- Purpose: holds the inner edge of the removable cover over a rubber track.
- Datum: outer face of the aluminium side wall, x outward, y along the machine from its middle, z up from the ground.
- The cover's flat top has its underside at z 148.5 and runs from y -257 to 257. Two M4 screws come down through it at x 32, y ±211. They must be undone often, with no loose nut beneath.
- The track begins at x 41.5, and its top runs at z 141.5. Nothing may touch it.
- Leaning on the cover's outer edge pulls 290 N outward at each screw. Leaning close to the wall presses 250 N down on the screw line.
- Wet, outdoors; the wall is powder coated after all welding.
- Two per machine, 600 a year.

The outward pull lies in the plane of a flat strip, where even thin sheet is strong. A plain strip welded to the wall is therefore enough, laser-cut from 5052-H32 like the sheet around it.

It is 40 mm wide, which leaves 1.5 mm to the track's edge and 8 mm of metal outside the screw line. At 3 mm thick its underside lies 4 mm above the track. Pressed down with 250 N at 32 mm from the wall, and with only 100 mm of its length sharing the load, it sees 8,000 / (100 × 3² / 6) = 53 MPa. This stays below the yield of the alloy softened by welding.

The 450 mm length takes both screws with 14 mm to spare at each end. Two 5.4 mm holes hold clinch nuts, pressed in from below, so both screws are undone from above with one key. Two more, through the cover's ends, are undone from the front and the rear. The outer corners are rounded to 4 mm.

The part in build123d (millimetres):

```python
"""Cover rail. Welded to the side wall, it carries the cover. Here z = 0 is its underside, 145.5 above the ground"""

from build123d import *

UP = (0, 0, 1)
BASE = (Align.CENTER, Align.CENTER, Align.MIN)
CLINCH = {3: (4.2, 6.3, 1.5), 4: (5.4, 7.9, 2), 6: (8.7, 11, 4)}  # hole, body, height
BOX_X = 146
SHEET = 3
COVER_SCREWS = [(178, j * 211) for j in (-1, 1)]
RAIL_W = 40
RAIL_L = 450


def block(x, y, z, mode=Mode.ADD):
    with Locations((sum(x) / 2, sum(y) / 2, sum(z) / 2)):
        Box(abs(x[1] - x[0]), abs(y[1] - y[0]), abs(z[1] - z[0]), mode=mode)


def rods(points, along, d, length, mode=Mode.ADD):
    with Locations(*[Plane(origin=p, z_dir=along) for p in points]):
        Cylinder(d / 2, length, align=BASE, mode=mode)


def holes(points, along, d, depth):
    rods(points, along, d, depth, Mode.SUBTRACT)


with BuildPart() as rail:
    block((0, RAIL_W), (-RAIL_L / 2, RAIL_L / 2), (0, SHEET))
    fillet(rail.edges().filter_by(Axis.Z).group_by(Axis.X)[-1], 4)
    holes([(x - BOX_X, y, 0) for x, y in COVER_SCREWS], UP, CLINCH[4][0], SHEET)

result = rail.part
```
